In a telescope's focusing drive, a hand-turned aluminium ring with an internal M32 x 1.5 thread must move a lens slide along the axis by 12 mm. This part turns the ring's rotation into that stroke. It rides on a fixed aluminium tube of 23.96 mm, inside the ring, whose thread is 17.2 mm long and doesn't move along the axis. A 2 mm steel pin links the part to the slide, through a lengthwise slot in the tube that also stops both from turning. The push needed is under 10 N. It must feel smooth and free of shake from -20 to 50 °C, for years, with grease only at assembly. Annual quantity: 300.

Both the thread and the bore slide on aluminium, so the nut is brass C360, which runs well there and cuts a clean thread. It is turned from bar.

Its length follows from the stroke: 17.2 mm of thread less 12 mm of travel leaves 5.2 mm, so the nut is 5 mm long and stays fully engaged at both ends. That is still more than three turns of thread, plenty for 10 N.

The bore is 24.02 mm, 0.06 mm over the tube, which centres the nut. Over 5 mm of length that gap would still let it tip by 0.7°. What keeps it square under the pull of a pin on one side is the thread, which bears on the ring all round, farther out than the pin pulls. The wall is 4 mm thick. Through one wall, at mid length, goes a cross hole, reamed 0.02 mm under the pin's size: the pin is pressed in and adds no play between nut and slide.

The thread does add play. With the usual 6H/6g tolerances the pitch diameters can differ by 0.38 mm, which gives 0.22 mm along the axis, or 53° of dead turn at the ring: that is not free of shake. So each nut's thread is cut to match its own finished ring, 0.02 to 0.04 mm under it on the pitch diameter. The ring is tried on the nut before the nut is parted from the bar, and the two stay a pair. The match leaves at most 0.023 mm along the axis, under 6° of turn, for the grease to damp; the cold takes only 0.004 mm of the gap.

The part in CadQuery (millimetres):

```python
"""Focus nut."""

import cadquery as cq

PRESS = 0.02  # the holes of pressed pins are reamed so much under size
FOCUS_TUBE_D = 24
FOCUS_PIN = 13.3
FOCUS_THREAD = 32  # M32 x 1.5, cut 0.02 to 0.04 under its own ring's on the pitch diameter

nut = (
    cq.Workplane("XY", origin=(0, 0, FOCUS_PIN - 2.5))
    .circle(FOCUS_THREAD / 2)
    .circle((FOCUS_TUBE_D + 0.02) / 2)
    .extrude(5)
)
nut_pin = (
    cq.Workplane("YZ", origin=(FOCUS_THREAD / 2, 0, FOCUS_PIN))
    .circle((2 - PRESS) / 2)
    .extrude(-4.2)
)

result = nut.cut(nut_pin)
```
